The deck of a small workboat is bolted on, and a sponge strip under it must seal against the top of the foremost bulkhead. This part gives the sponge its landing.

Requirements, with the bulkhead's mid-plane and the boat's centreline as datum:
- The bulkhead is 4 mm thick. Its top edge lies 4 mm below the top of the gunwale flanges.
- The flanges' inner edges are 924 mm from the centreline at the mid-plane and follow a radius of 2,820 mm, opening aft.
- The sponge is 30 mm wide, centred on the bulkhead, and runs on over the flanges without a step.
- The deck may come to lie several millimetres fore or aft of its place.
- Load: only the sponge's push, squeezed by about a third.
- Damp salt air; 40 a year.

The sponge needs one level surface from side to side, so the cap is a flat strip that fills the room between the flanges. It is laser-cut from 4 mm 5052-H32. Lying on the bulkhead's edge, that thickness brings its top flush with the flanges, and the same alloy welds to both.

It is 50 mm wide and centred on the bulkhead. The 30 mm sponge therefore has 10 mm to spare each way when the deck lands out of place. The strip overhangs the bulkhead by 23 mm on each side, which is little for a soft seal's push.

Its ends follow the flanges' 2,820 mm curve, so the length grows from about 1,834 mm at the front edge to 1,861 mm at the back. Square ends would leave wedge-shaped gaps to fill with weld. There are no holes or folds.

The model, in build123d:

```python
"""Collision cap, drawn where it lies in the boat: x to port from the centreline, y aft from the stem head, z up from the keel.
The bulkhead's mid-plane is at y = 1502, the top of cap and flanges at z = 1031."""

import math
from build123d import *

HALF_BEAM = 1100
ENTRY, BOW_R, APEX = 48, 2900, -50  # the gunwale in plan: heading at the bow, its one radius, where its two straights would cross
SHEER = 1025
FRAME_T = 4
FLANGE_T = 6
FLANGE_W = 80
COLLISION = 1500
CAP_W = 50
RAIL_FOOT = SHEER + FLANGE_T


def sin(a):
    return math.sin(math.radians(a))


def tan(a):
    return math.tan(math.radians(a))


SHOULDER = APEX + HALF_BEAM / tan(ENTRY) + BOW_R * tan(ENTRY / 2)  # where the gunwale becomes parallel
FAR = 15000


def rounded_outline(corners, radii):
    """A polygon with the corners from the second on rounded by radii."""
    with BuildSketch() as sketch:
        Polygon(*corners, align=None)
        for corner, radius in zip(corners[1:], radii):
            if radius:
                fillet(sketch.vertices().sort_by_distance((*corner, 0))[0], radius)
    face = sketch.face()
    return face if face.normal_at().Z > 0 else -face


def box_from(x0, x1, y0, y1, mode=Mode.ADD):
    """A rectangle in the open sketch, by its edges."""
    with Locations(((x0 + x1) / 2, (y0 + y1) / 2)):
        Rectangle(abs(x1 - x0), abs(y1 - y0), mode=mode)


def inside_flange():
    """The room inboard of the port gunwale flange, in plan."""
    return rounded_outline([(HALF_BEAM - FLANGE_W, FAR), (HALF_BEAM - FLANGE_W, SHOULDER - (BOW_R - FLANGE_W) * tan(ENTRY / 2)), (-1000, APEX + FLANGE_W / sin(ENTRY) - 1000 / tan(ENTRY)), (-1000, FAR)], (BOW_R - FLANGE_W,))


y = COLLISION

middle = y + FRAME_T / 2
with BuildPart() as cap:
    with BuildSketch(Plane.XY.offset(RAIL_FOOT)):
        box_from(0, HALF_BEAM, middle - CAP_W / 2, middle + CAP_W / 2)
        add(inside_flange(), mode=Mode.INTERSECT)
        mirror(about=Plane.YZ)
    extrude(amount=-FRAME_T)

result = cap.part
```
